A small crank turns a wafer-cassette handler through 21° by way of a link. It sits on the end of a vertical spindle, in vacuum. Heights count from the spindle's top end.

- Spindle: 12.005 mm across, with a flat 5 mm from the axis over its top 7 mm. The flat sets the crank's angle, and no play is allowed.
- A separate cap lies on the flat. Two M3 screws, 36 mm apart, draw crank and cap together.
- Link: a ball bearing of 4 mm bore, held by an M4 screw, 22.5 mm from the spindle's axis on the side away from the flat. The bearing's underside is at +1 mm, and its inner ring is 6.9 mm across.
- The link itself also runs at +1 mm and passes over the spindle.
- Force along the link: 320 N, at +3.5 mm.
- Room: 32 mm radius; a fixed plate lies at −7.5 mm.
- 0.01 mbar, 15 to 60 °C, no paint or grease.
- Yearly need: 150.

The link passes right over the spindle, so the crank has to be flat and end level with it. I make it 7 mm thick, milled from 6061-T6 flat bar and black anodised.

A half-round seat takes the spindle. The crank's face stops 4.8 mm from the axis, 0.2 mm short of the flat. The cap therefore bears on the spindle before it meets the crank, and the screws take out all play. The M3 threads run through the two shoulders.

At 22.5 mm a boss of 6.5 mm diameter stands 1 mm high. It touches only the bearing's inner ring and keeps the link off the crank. The M4 thread runs through, so it traps no gas.

The link pulls 7 mm above the crank's mid-plane. At the threaded hole 10.6 mm of width is left: 320 × 7 / (10.6 × 7² / 6) = 26 MPa, which is low for this alloy. The arm tapers toward the link and ends 28.5 mm from the axis, inside the free circle.

The part in build123d (millimetres):

```python
"""Crank. Its underside is at z = 0, so the spindle's top end, the brief's zero, is at z = 7."""

from build123d import *

Y = Vector(0, 1, 0)
Z = Vector(0, 0, 1)
LEFT, RIGHT = SIDES = (-1, 1)
FROM_FOOT = (Align.CENTER, Align.CENTER, Align.MIN)
BEARINGS = {624: (4, 13, 5), 686: (6, 13, 5), 608: (8, 22, 7), 6901: (12, 24, 6)}
THROW = 22.5
CRANK_T = 7
CRANK_HALF = 23
CLAMP_X = 18
SPINDLE_D = BEARINGS[6901][0] + 0.005  # k5
SPINDLE_FLAT = 5
LINK_BOSS_D = 6.5
LINK_BOSS_H = 1


def outline(corners, mode=Mode.ADD):
    """Adds a polygon to the sketch, rounded at the corners that have a radius."""
    with BuildSketch() as shape:
        area = sum(a[0] * b[1] - a[1] * b[0] for a, b in zip(corners, corners[1:] + corners[:1]))
        Polygon(*[c[:2] for c in corners[::1 if area > 0 else -1]], align=None)
        for u, v, radius in (c for c in corners if len(c) == 3):
            fillet(shape.vertices().sort_by_distance((u, v))[0], radius)
    add(shape.sketch, mode=mode)


def both(half):
    return half + [(-u, *rest) for u, *rest in reversed(half)]


def box(u0, v0, u1, v1):
    return [(u0, v0), (u1, v0), (u1, v1), (u0, v1)]


def holes(mouths, way, d, depth, sink=0):
    """Holes that run from their mouths along way, countersunk to the diameter sink."""
    with Locations(*[Plane(mouth, z_dir=way) for mouth in mouths]):
        Cylinder(d / 2, depth, align=FROM_FOOT, mode=Mode.SUBTRACT)
        if sink:
            Cone(sink / 2, d / 2, (sink - d) / 2, align=FROM_FOOT, mode=Mode.SUBTRACT)


back = SPINDLE_FLAT - 0.2  # the cap springs over the spindle's flat, and seats before it can yield
with BuildPart() as crank:
    with BuildSketch():
        outline(both([(CRANK_HALF, back), (CRANK_HALF, -5, 1), (14, -5, 3.5), (5, -THROW - 6, 5)]))
        Circle(SPINDLE_D / 2, mode=Mode.SUBTRACT)
        outline(box(-SPINDLE_D / 2, 0, SPINDLE_D / 2, back), Mode.SUBTRACT)
    extrude(amount=CRANK_T)
    with BuildSketch(), Locations((0, -THROW)):
        Circle(LINK_BOSS_D / 2)
    extrude(amount=CRANK_T + LINK_BOSS_H)
    holes([(0, -THROW)], Z, 4, CRANK_T + LINK_BOSS_H)
    holes([(s * CLAMP_X, back, CRANK_T / 2) for s in SIDES], -Y, 3, 10)

result = crank.part
```
